- Shields the hydraulic motor's valve block and hoses at the back of a crawler's track from stones and mud. It carries no drive load by intent.
- Needed: 120 a year.
- Datum: sprocket axis and the track's middle plane.
- One edge is welded to the inboard face of the motor plate, 110 inboard. That plate will be cut to this part's outline.
- Its two ends are welded to an end plate 314 ahead of the axis, 296 high and centred on the axis's height.
- Inside: bolt heads out to radius 140, which need a tool from the inboard side; a hose elbow up to 144 above the axis; the valve block, as far as 200 inboard.
- A flat cover closes the inboard side, on screws just inside this part.
- Outside: the track turns round it at radius 230. Nothing may pass 245 inboard.

A strip rolled round gives a closed wall with no joint at the back, where stones strike. It is 8 mm S235, which rolls easily and welds to the thicker plates.

The outside radius is 190 mm. That leaves 40 mm to the track and, inside, 42 mm beyond the bolt heads for tools and the cover's fixings. The elbow clears by more than 30 mm.

Only the middle 199 degrees are rolled. Both flanks stay straight and close in by 9.5 degrees, meeting the end plate 140 mm above and below the axis. That leaves 8 mm of plate for each weld. One radius and two straight ends mean a single rolling set-up on a laser-cut strip about 1.22 m long.

The strip is 125 mm wide and so ends 235 mm inboard. The valve block stands 35 mm back from that edge, and the cover can lie inside it.

The part in CadQuery (millimetres):

```python
"""Guard band. The origin lies on the sprocket's axis, 235 inboard of the track's middle plane; x points ahead to the end plate, z outboard to the motor plate."""

import math
import cadquery as cq

SPROCKET_Y = 1112
FRAME_REAR = 778
PLATE_T = 20
GUARD_R, GUARD_T, GUARD_IN, GUARD_MOUTH = 190, 8, -235, 140
GUARD_REACH = SPROCKET_Y - FRAME_REAR - PLATE_T
GUARD_LEAN = math.degrees(math.asin(GUARD_R / math.hypot(GUARD_REACH, GUARD_MOUTH)) - math.atan2(GUARD_MOUTH, GUARD_REACH))
MOTOR_PLATE_T = 25
MOTOR_FACE = -87
FACED_DEEP = 2
MOTOR_FRONT = MOTOR_FACE + FACED_DEEP
MOTOR_BACK = MOTOR_FRONT - MOTOR_PLATE_T


def polar(radius, degrees):
    return radius * math.cos(math.radians(degrees)), radius * math.sin(math.radians(degrees))


GUARD_W = MOTOR_BACK - GUARD_IN
GUARD_FLANK = math.sqrt(GUARD_REACH**2 + GUARD_MOUTH**2 - GUARD_R**2)


def on_flank(radius, along, way):
    """A point that lies along a flank of the guard, from where its round ends."""
    (x, y), (dx, dy) = polar(radius, 90 - GUARD_LEAN), polar(along, -GUARD_LEAN)
    return x + dx, way * (y + dy)


inner = GUARD_R - GUARD_T
band = (
    cq.Workplane("XY")
    .moveTo(*on_flank(GUARD_R, 0, 1))
    .threePointArc((-GUARD_R, 0), on_flank(GUARD_R, 0, -1))
    .lineTo(*on_flank(GUARD_R, GUARD_FLANK, -1))
    .lineTo(*on_flank(inner, GUARD_FLANK, -1))
    .lineTo(*on_flank(inner, 0, -1))
    .threePointArc((-inner, 0), on_flank(inner, 0, 1))
    .lineTo(*on_flank(inner, GUARD_FLANK, 1))
    .lineTo(*on_flank(GUARD_R, GUARD_FLANK, 1))
    .close()
    .extrude(GUARD_W)
)

result = band
```
